- Outlet stub on the side of a granulator's chip bin, through which a blower sucks the regrind.
- Datum: the bin's outer side face, on the outlet's axis.
- Bin side: 2 mm sheet with a 96 mm hole.
- Suction pipe: in line with the hole, 100 outside and 96 inside, starting 26 mm from the datum. It stays in the machine.
- Coupling sleeve: bore 101, 54 long, its mouth flared to 104 over the first 5 mm. It butts on the bin's side, bridges stub and pipe, and is slid 30 mm back along the pipe by hand to free the bin.
- The bin is then pulled out square to the axis, several times a week.
- Suction is about 1.1 kPa; plastic chips up to 12 mm pass through.
- 150 a year.

Chips must find no ledge between bin and pipe, and the bin must come out sideways once the sleeve is back. The stub is therefore a slice of 100 x 2 tube in S235, sawn to length and welded round the hole. Its 96 mm bore runs flush from the bin's hole into the pipe, and its outside leaves the sleeve 0.5 mm all round. The weld is a fillet on the outside with legs of at most 1.5 mm, dressed back where it is larger, and leaves the bore smooth. The sleeve's flared mouth has (104 - 100) / 2 = 2 mm of room round the stub, but only 1.5 mm on one side when the sleeve sits 0.5 mm off centre; a larger weld would keep it from butting on the bin.

The length is 24 mm. That stops 2 mm short of the pipe, so the bin slides past without rubbing. With the sleeve drawn back its full 30 mm, 6 mm remain between sleeve and stub. The suction of 1.1 kPa is no load for a 2 mm wall.

CAD program (build123d, mm):

```python
"""Bin spigot."""

from build123d import *

UP = (0, 0, 1)
CUT = Mode.SUBTRACT


def disc(d, centre=(0, 0), bore=0):
    with BuildSketch(mode=Mode.PRIVATE) as sketch:
        with Locations(centre):
            Circle(d / 2)
            if bore:
                Circle(bore / 2, mode=CUT)
    return sketch.sketch


def extrude_z(sketch, z0, z1, mode=Mode.ADD):
    """A sketch in (x, y), from z0 to z1."""
    extrude(Plane.XY.offset(z0) * sketch, z1 - z0, dir=UP, mode=mode)


SHEET = 2
BIN_HALF = 154
PIPE_D = 100
SPIGOT_END = -180
d = PIPE_D
bore = PIPE_D - 2 * SHEET
length = -SPIGOT_END - BIN_HALF - SHEET

with BuildPart() as part:
    extrude_z(disc(d, bore=bore), 0, length)

result = part.part
```
